At the end of a cross shaft, a cap keeps a vehicle's suspension frame from sliding off.
- The frame is covered by a bronze washer, 52 outside with a 20.4 bore. The cap bears on it and nothing turns against it.
- The 20 mm shaft ends 1.2 mm below the washer's outer face, and has an M10 thread in its end.
- The M10 screw has a button head 17.5 across.
- The cap must be held still while the screw is tightened, and the screw's own key takes up the middle.
- Load: 1,300 N outward, the loaded vehicle standing across a 35° slope with this pivot taking everything.
- Open to mud and water, removed for service.
- 400 a year.

The cap has to bridge the washer's 20.4 bore and press on the washer, not on the shaft. A plain disc does that: 42 outside, 11 bore and 8 thick, turned from free-cutting steel and zinc plated. Because the shaft stops 1.2 lower, all of the screw's force goes into the washer and the frame.

With 42 outside, the cap bears on a ring about 10 wide and stays inside the 52 washer.

Six 4 mm holes on a 30 circle take a pin spanner, which holds the cap while the screw is turned. They lie clear of the 17.5 screw head by 4, so spanner and key can be used together.

The outward load doesn't set the thickness. Shear round the screw head is 1,300 / (π × 17.5 × 8) = 3 MPa. The outer edges have 1 mm chamfers.

The part in CadQuery (millimetres):

```python
"""Pivot cap."""

import cadquery as cq

FIRST_HOLE = 30  # the angle at which rings of six holes start

CAP_THICK = 8
CAP_HOLES, CAP_HOLE_R, CAP_HOLE_D = 6, 15, 4

result = (
    cq.Workplane("XY")
    .circle(42 / 2)
    .extrude(CAP_THICK)
    .edges("%CIRCLE")
    .chamfer(1)
    .faces(">Z")
    .workplane(origin=(0, 0, 0))
    .hole(11)
    .edges("%CIRCLE")
    .edges(cq.selectors.RadiusNthSelector(0))
    .chamfer(0.5)
    .faces(">Z")
    .workplane(origin=(0, 0, 0))
    .polarArray(CAP_HOLE_R, FIRST_HOLE, 360, CAP_HOLES)
    .hole(CAP_HOLE_D)
)
```
